A toy robot's head has a round "ear" on each side, made to look like a loudspeaker. It is trim only, but a child will pull at it.

Distances are outward from the head's middle plane:

- The head is two shells, 1.6 mm thick, joined on an upright plane. Each side has a 22.7 mm hole, split in half by that joint.
- The head's outer face is 23.8 mm out at the hole's centre. The inner face is 21.2 mm out just above the hole and 22.2 mm just below it.
- The ear goes in before the second shell closes, and may be cemented too.
- It should stand out by no more than 5 mm.
- It is a different colour from the head, and there is no painting.
- Quantity: 100,000 a year, the same piece on both sides.

Because the hole is split by the head's joint, the ear can be held from inside. I give it two tabs, 4 mm wide, above and below; the upper one is 1.2 mm thick and the lower one 1.9 mm. They reach 12.4 mm from the centre, 1 mm past the hole's edge, so that a pull has to break the tabs and not just the cement. The upper tab ends 21.2 mm out, at the head's inner face. Below the hole that face is at 22.2 mm, so a lower tab of 1.2 mm would stand 1 mm clear, and a pull there could break the cement and tip the ear out by that much. At 1.9 mm it ends 21.9 mm out. That is as far as it can go, since the head's wall curves in to there at the tab's rear corner, and that is where it bears. The thicker tab goes at the bottom on both sides. Against a push the tabs do nothing, and the ear is 0.1 mm smaller than its hole, so I have it cemented as well.

The piece is a hollow ABS cap in its own colour, 22.6 mm across. From the tabs, 20 mm out, it runs straight to 23.8 mm, where it comes through the head's skin. A cone then narrows it to a 17.6 mm face at 28 mm, so it stands out by 4.2 mm.

The walls are 1.4 to 1.6 mm. The loudspeaker look is a ring and a few bars sunk 0.4 mm into the face, which needs no paint and leaves 1.2 mm of wall. Everything draws along the ear's axis, so a plain two-part mould does it. I gate it on a tab, out of sight.

The part in OpenSCAD (millimetres):

```openscad
// Ear. z = 0 is its inner end, 20 mm out from the head's middle plane; z points outward and y up.

$fn = 96;

WALL = 1.6;
RIB = 1.2;
LOWER_TAB = 1.9;  // thick: the head's inner face lies further out below the hole than above it
EAR_D = 22.6;
EAR_FACE_D = 17.6;
EAR_X = [20, 23.8, 28];

root = EAR_X[1] - EAR_X[0];
face = EAR_X[2] - EAR_X[0];
r = EAR_D / 2;
top = EAR_FACE_D / 2;
eps = 0.01;

// The arc of radius rad that rounds corner p between its neighbours a and b.
function arc(a, p, b, rad, steps = 16) =
    let (
        u = (a - p) / norm(a - p),
        v = (b - p) / norm(b - p),
        half = acos(u * v) / 2,
        inward = (u + v) / norm(u + v),
        centre = p + inward * rad / sin(half),
        middle = atan2(-inward[1], -inward[0]),
        turn = sign(cross(p - a, b - p)) * (90 - half)
    )
    [for (i = [0:steps])
        let (t = middle + turn * (2 * i / steps - 1))
        centre + rad * [cos(t), sin(t)]];

// A closed outline of [radius, level, corner radius] points.
module outline(corners) {
    count = len(corners);
    points = [for (c = corners) [c[0], c[1]]];
    polygon([
        for (k = [0:count - 1])
            each corners[k][2] > 0
                ? arc(points[(k + count - 1) % count], points[k], points[(k + 1) % count], corners[k][2])
                : [points[k]]
    ]);
}

module shell() {
    rotate_extrude()
        outline([
            [r - 1.4, 0, 0],
            [r, 0, 0],
            [r - 0.05, root, 2],
            [top, face, 0.8],
            [0, face, 0],
            [0, face - WALL, 0],
            [top - 0.9, face - WALL, 0.5],
            [r - 1.5, root - 0.4, 1]
        ]);
}

module tab(y, height) {
    translate([-2, y - 1, 0])
        cube([4, 2, height]);
}

module grille() {
    difference() {
        circle(6.4);
        circle(5.4);
    }
    square([9, 0.6], center = true);
    for (k = [-2:2])
        translate([1.7 * k, -2.5 + 0.12 * k * k])
            square([0.7, 2.2], center = true);
}

difference() {
    union() {
        shell();
        // flange tabs
        tab(EAR_D / 2 + 0.1, RIB);
        // the lower tab, thickened outward
        tab(-EAR_D / 2 - 0.1, LOWER_TAB);
    }
    // ring and grille
    translate([0, 0, face - 0.4])
        linear_extrude(0.4 + eps)
            grille();
}
```
